This shaft drives a conveyor belt through three sprockets. Positions are from the belt's centre plane, positive toward the gearbox.

- Sprockets: bores for a 38.1 mm square, hubs 38 wide, at 0 and ±119.6. The middle one tracks the belt within 0.5; the others float a little more.
- Bearings: bore 25, centred at ±228. The inner ring on the gearbox side spans 213.7 to 247.8.
- A loose spacer follows, then the gearbox's hollow shaft, bore 25, from 296.5 to 388.5, keyed to DIN 6885 (8 x 7 x 50). Ring, spacer and hub must be held together endwise.
- Guard plates at ±156.6 to 159.3 have 36 mm slots, through which the shaft drops out.
- A cap limits the other end to -262.
- Torque 55 N m; belt pull up to 750 N.
- The gearmotor, 12 kg with its plate, hangs on the shaft, centred near 342. Three posts in rubber bushes hold its plate, at 283, against turning; the nearest is 50 mm from the axis.
- Daily washdown. 60 a year.

The sprockets' bores suggest square bar, which drives them without keys. Stainless 304 bar of 38.1 mm is left square over ±154 mm, just inside the guard slots, and turned beyond. Six grooves in its corners take circlips: 0.2 mm of play each side at the middle sprocket, 0.6 mm at the outer two.

The journals are 25 h7. At the free end's shoulder, 74 mm from the bearing's centre, the worst case is all the pull on the nearest sprocket: 750 × 347.6 / 456 = 572 N at the bearing, which gives 42 N m, or 28 MPa. A 2.5 mm radius eases that corner.

On the gearbox side a 30 mm step ends at 213.7 mm. An M8 bolt in the shaft's end draws hub, spacer and inner ring against it. The shaft stops 2 mm inside the hub, so the bolt, on a washer 35 mm across and 6 mm thick, clamps the hub. Under the 4 mm keyway a 21 mm circle still carries 55 N m at 30 MPa.

The gearmotor bends the shaft most at the bearing on its side. At worst the nearest post takes all the torque: 55 / 0.05 = 1100 N, 55 mm beyond the bearing's centre, or 61 N m. The weight adds 120 N × 0.115 m = 14 N m. These 75 N m give 49 MPa, or 58 MPa together with the torque's 18 MPa of shear. Even doubled at the step's 0.8 mm radius, that is well under the 190 MPa at which 304 yields. But the bending reverses at every turn, so fatigue sets the limit: 2 × 49 = 98 MPa at the step, against about 180 MPa for 304 (240 MPa polished, less a quarter for the turned surface and the size). The shaft carries that too, though pits from the wash water would eat into the margin.

CAD program (build123d, mm):

```python
"""Head shaft."""

import math
from build123d import *

HALF_W = 175  # centre line to the outer face of a side
BELT_W = 304.8
KNUCKLES = 21
KNUCKLE_W = 5.8
KNUCKLE_PITCH = (BELT_W - KNUCKLE_W) / (KNUCKLES - 1)
SPROCKET_HUB_W = 38
SPROCKET_YS = [k * 8 * KNUCKLE_PITCH for k in (-1, 0, 1)]  # near the belt's edges, which carry its pull out of a curve before this shaft
SPROCKET_PLAY = (0.6, 0.2, 0.6)  # the middle one tracks the belt, the others float
SQUARE, SQUARE_CORNER_D, SQUARE_HALF, SQUARE_CHAMFER = 38.1, 50, 154, 2
JOURNAL_D, JOURNAL_FIT, JOURNAL_CHAMFER, SHOULDER_R = 25, 0.02, 1, 2.5
ABUTMENT_D, ABUTMENT_R = 30, 0.8  # the head shaft's step behind its far bearing
CLIP_T = 2
CLIP_GROOVE_D = 47
CLIP_GROOVE_W = 2.15
CLIP_YS = [y + s * (SPROCKET_HUB_W / 2 + play + CLIP_T / 2) for y, play in zip(SPROCKET_YS, SPROCKET_PLAY) for s in (-1, 1)]
KEY_W = 8
KEY_H = 7
KEY_LEN = 50
KEY_DEPTH = 4
TAP_DEPTH, TAP_DRILL_DEPTH = 20, 25
STANDOFF_LEN = 13
BEARING_MID = 16
INNER_RING_SHORT = 14.3
BEARING_SPACER_LEN = 16
DRIVE_PLATE_T = 8
MOTOR_PLATE_T = 6
POST_LEN = 80
BUSH_FLANGE_T = 2
BUSH_FLOAT = 2  # off the posts' shoulders, so that the shaft alone places the gearmotor
DRIVE_PLATE_Y = STANDOFF_LEN + DRIVE_PLATE_T  # outer faces, from the side
MOTOR_PLATE_Y = DRIVE_PLATE_Y + POST_LEN + BUSH_FLOAT + BUSH_FLANGE_T + MOTOR_PLATE_T
GEAR_FACE = 43.5
GEAR_HUB_LEN = 92
GEAR_Y = HALF_W + MOTOR_PLATE_Y + STANDOFF_LEN + GEAR_FACE
TAIL_SHAFT_HALF = HALF_W + BEARING_SPACER_LEN + 40
ABUTMENT_Y, HUB_END_Y = HALF_W + DRIVE_PLATE_Y + BEARING_SPACER_LEN + BEARING_MID - INNER_RING_SHORT, GEAR_Y + GEAR_HUB_LEN / 2
DRAW_UP = 2  # the shaft ends so far inside the hub: the end bolt clamps hub, spacer and inner ring against the abutment with 9 kN
HEAD_SHAFT_NEAR, HEAD_SHAFT_FAR = -TAIL_SHAFT_HALF - DRIVE_PLATE_Y, HUB_END_Y - DRAW_UP
HEX = {4: (7, 2.8, 3.2, 4.5, 3.3), 8: (13, 5.3, 6.8, 9, 6.8), 10: (16, 6.4, 8.4, 11, 8.5)}
M8_DRILL = HEX[8][4]
M8 = 8
LOW = (Align.CENTER, Align.CENTER, Align.MIN)
HIGH = (Align.CENTER, Align.CENTER, Align.MAX)


def tapped_m8():
    """A blind M8 hole from z = 0 downward."""
    with BuildPart(mode=Mode.PRIVATE) as hole:
        Cylinder(M8 / 2, TAP_DEPTH, align=HIGH)
        Cylinder(M8_DRILL / 2, TAP_DRILL_DEPTH, align=HIGH)
    return hole.part


def square_shaft(near, far, abutment=None):
    """A square bar along z with turned corners, circlip grooves and a journal at each end; the far one may be stepped at an abutment."""
    with BuildPart(mode=Mode.PRIVATE) as shaft:
        Cylinder(SQUARE_CORNER_D / 2, 2 * SQUARE_HALF)
        chamfer(shaft.edges().filter_by(GeomType.CIRCLE), SQUARE_CHAMFER)
        with Locations([(0, 0, y) for y in CLIP_YS]):
            Cylinder(SQUARE_CORNER_D, CLIP_GROOVE_W, mode=Mode.SUBTRACT)
            Cylinder(CLIP_GROOVE_D / 2, CLIP_GROOVE_W)
        Box(SQUARE, SQUARE, 2 * SQUARE_HALF, mode=Mode.INTERSECT)
        with Locations((0, 0, near)):
            Cylinder((JOURNAL_D - JOURNAL_FIT) / 2, far - near, align=LOW)  # 25 h7, for 205 inserts
        if abutment:
            Cylinder(ABUTMENT_D / 2, abutment, align=LOW)
            fillet(shaft.edges().filter_by(GeomType.CIRCLE).group_by(Axis.Z)[-2].sort_by(SortBy.RADIUS)[0], ABUTMENT_R)
        fillet(shaft.edges().filter_by(lambda rim: rim.is_closed and math.isclose(abs(rim.center().Z), SQUARE_HALF)), SHOULDER_R)
        rims = shaft.edges().filter_by(GeomType.CIRCLE).sort_by(Axis.Z)
        chamfer([rims[0], rims[-1]], JOURNAL_CHAMFER)
    return shaft.part


with BuildPart() as shaft:
    add(square_shaft(HEAD_SHAFT_NEAR, HEAD_SHAFT_FAR, ABUTMENT_Y))
    with BuildSketch(Plane.YZ.offset(JOURNAL_D / 2 - KEY_DEPTH)):  # keyed shaft 25
        with Locations((0, GEAR_Y)):
            SlotOverall(KEY_LEN, KEY_W, rotation=90)
    extrude(amount=KEY_H, mode=Mode.SUBTRACT)
    with Locations((0, 0, HEAD_SHAFT_FAR)):
        add(tapped_m8(), mode=Mode.SUBTRACT)

result = shaft.part
```
